A quadcopter's circuit board carries a gyro that must be kept from the motors' vibration, and four of these pieces hold it, 80,000 a year. Each sits on an upright M2 screw between a hexagon spacer and a nut, both 4 mm across flats and 4.4 mm apart, and grips a 1.0 mm thick board whose underside is 2.1 mm above the spacer, in a round notch of 3.2 mm that opens to the board's edge through a 2.6 mm mouth. The board with its parts weighs about 7 g and sees 5 g in flight, so each piece carries about 0.1 N, beside warm electronics.

With only 0.1 N on each, the piece can be very soft, and silicone stays soft when warm. It is a grommet: a 3.2 mm waist, 1.0 mm high, between two flanges of 5.0 mm. The waist squeezes through the notch's 2.6 mm mouth and then stays in. The lower flange is 2.1 mm high and the upper 1.3 mm, which sets the board's height and fills the 4.4 mm between spacer and nut.

The 3.2 mm notch is smaller than the 4 mm hexagons, so even if the rubber tears the board can't pass over nut or spacer. The 2.1 mm bore slips over the screw and leaves 0.55 mm of rubber at the waist. A two-part compression mould parts under the upper flange; the lower flange stretches out of its undercut. The outer rims are rounded by 0.5 mm.

CAD program (OpenSCAD, mm):

```openscad
// Damper.

$fn = 96;
eps = 0.01;

BOARD_T = 1.0;
DAMPER_D = 5.0;
DAMPER_WAIST = 3.2;  // the waist is narrower than nut and spacer, so the board can't pass them
DAMPER_BORE = 2.1;
DAMPER_LOW = 2.1;
DAMPER_HIGH = 1.3;
DAMPER_FILLET = 0.5;

height = DAMPER_LOW + BOARD_T + DAMPER_HIGH;

module damper() {
    rotate_extrude()
        difference() {
            translate([-DAMPER_D / 2, 0])
                offset(r = DAMPER_FILLET) offset(delta = -DAMPER_FILLET)
                    square([DAMPER_D, height]);

            // groove for the board
            translate([DAMPER_WAIST / 2, DAMPER_LOW])
                square([DAMPER_D, BOARD_T]);

            // bore, along with the half left of the axis
            translate([-DAMPER_D, -eps])
                square([DAMPER_D + DAMPER_BORE / 2, height + 2 * eps]);
        }
}

damper();
```
